A frame of vacuum pads turns by hand on a fixed spindle. Your part houses the bearings and bolts to the frame's centre plate. Datum: that plate's rear face; "behind" is toward the machine.

- Plate: 12 mm thick, central hole 130.4 mm, six M10 threads on a 154 mm circle.
- Bearings: two taper rollers, 60 × 110 × 23.75 mm, preloaded by a nut in front. The cups' backs face each other, one 15 mm ahead of the datum and one 25 mm behind.
- A 5 mm shield, 108 mm across, lies against the front bearing.
- A shaft seal, 75 × 110 × 10 mm, goes behind the rear one.
- The spindle's flange starts 62 mm behind, and a rotary union ends 62 mm ahead.
- A latch stands 94 mm above the axis, from 15 mm behind.

Frame and sheet weigh 10.7 kN and hang up to 107 mm ahead. Site dust must stay out. 100 a year.

Both bearing seats must share one axis, so the hub is turned in one piece from S355. Its barrel is 130 mm across and drops into the plate's hole.

The seats are bored to 109.97 mm for a press fit and leave a 10 mm wall. Between them a 100 mm bore forms two shoulders, 40 mm apart, for the cups' backs. The bearings then open outward, which widens their effective spacing against the overhanging load.

The rear seat is 36 mm deep and takes the bearing and the seal. The barrel ends 1 mm short of the spindle's flange, which leaves dust only a narrow gap. The front seat is 30 mm deep, so the shield lies inside the barrel. It doesn't touch the bore, though: left open, the gap of 1 mm all round would let dust into the front bearing. This gap is therefore packed with NLGI 2 lithium grease over the shield's full 5 mm at assembly, about 1.7 cm³, and topped up from the front at each service. The frame turns only by hand, so the grease stays in the gap and catches the dust.

A flange 180 mm across and 14 mm thick bears on the plate's rear face, with six 11 mm holes. At 90 mm radius it passes inside the latch.

The part in FreeCAD (millimetres):

```python
"""Hub. The centre plate's rear face, the brief's datum, lies at z = 107; z points behind, toward the machine."""

import math
import FreeCAD as App
import Part
from FreeCAD import Vector

CLEAR = {3: 3.4, 4: 4.5, 5: 5.5, 6: 6.6, 8: 9, 10: 11, 12: 13.5, 16: 17.5}
CUP_NEST = 0.03
EDGE = 0.5  # chamfer at the mouth of a bore
TAPER_30212 = (60, 110, 23.75, 22, 19, 11.8, 19, 15)
ARM_H = 50
ARM_Z = 45
ARM_BACK = ARM_Z + ARM_H
CENTRE_T = 12
CENTRE_BACK = ARM_BACK + CENTRE_T
HUB_D, HUB_FRONT, HUB_BACK, HUB_FLANGE_D, HUB_FLANGE_T, HUB_BOLTS, HUB_SHOULDERS = 130, 62, 168, 180, 14, 77, (92, 132)


def ring_of(radius, count, start=0):
    return [(radius * math.cos(math.radians(start + 360 * k / count)), radius * math.sin(math.radians(start + 360 * k / count))) for k in range(count)]


def steps(start, *lengths, edge=EDGE, inside=False):
    """The (diameter, z) corners of a shaft or bore that begins at z = start and has a diameter d up to each (d, z), with its outside corners chamfered and a lead-in to each seat."""
    way, corners = -1 if inside else 1, []
    for k, (d, end) in enumerate(lengths):
        proud = [not 0 <= j < len(lengths) or way * (d - lengths[j][0]) > 2 * edge for j in (k - 1, k + 1)]
        corners += [(d - 2 * way * edge, start), (d, start + edge)] if proud[0] else [(d, start + (edge if abs(d - lengths[k - 1][0]) < 0.1 else 0))]
        corners += [(d, end - edge), (d - 2 * way * edge, end)] if proud[1] else [(d, end)]
        start = end
    return corners


def revolved(outside, bore):
    """The turned body."""
    points = [Vector(d / 2, 0, z) for d, z in outside + bore[::-1]]
    section = Part.Face(Part.makePolygon(points + points[:1]))
    return section.revolve(Vector(0, 0, 0), Vector(0, 0, 1), 360)


HUB = steps(HUB_FRONT, (HUB_D, CENTRE_BACK), (HUB_FLANGE_D, CENTRE_BACK + HUB_FLANGE_T), (HUB_D, HUB_BACK), edge=1)
# The front seat also takes the shield; grease fills the 1 mm gap round it and keeps dust out
HUB_BORE = steps(HUB_FRONT, (TAPER_30212[1] - CUP_NEST, HUB_SHOULDERS[0]), (100, HUB_SHOULDERS[1]), (TAPER_30212[1] - CUP_NEST, HUB_BACK), inside=True)

hub = revolved(HUB, HUB_BORE)
for x, y in ring_of(HUB_BOLTS, 6):
    hub = hub.cut(Part.makeCylinder(CLEAR[10] / 2, HUB_BACK - CENTRE_BACK, Vector(x, y, CENTRE_BACK)))

result = hub
Part.show(result)
```
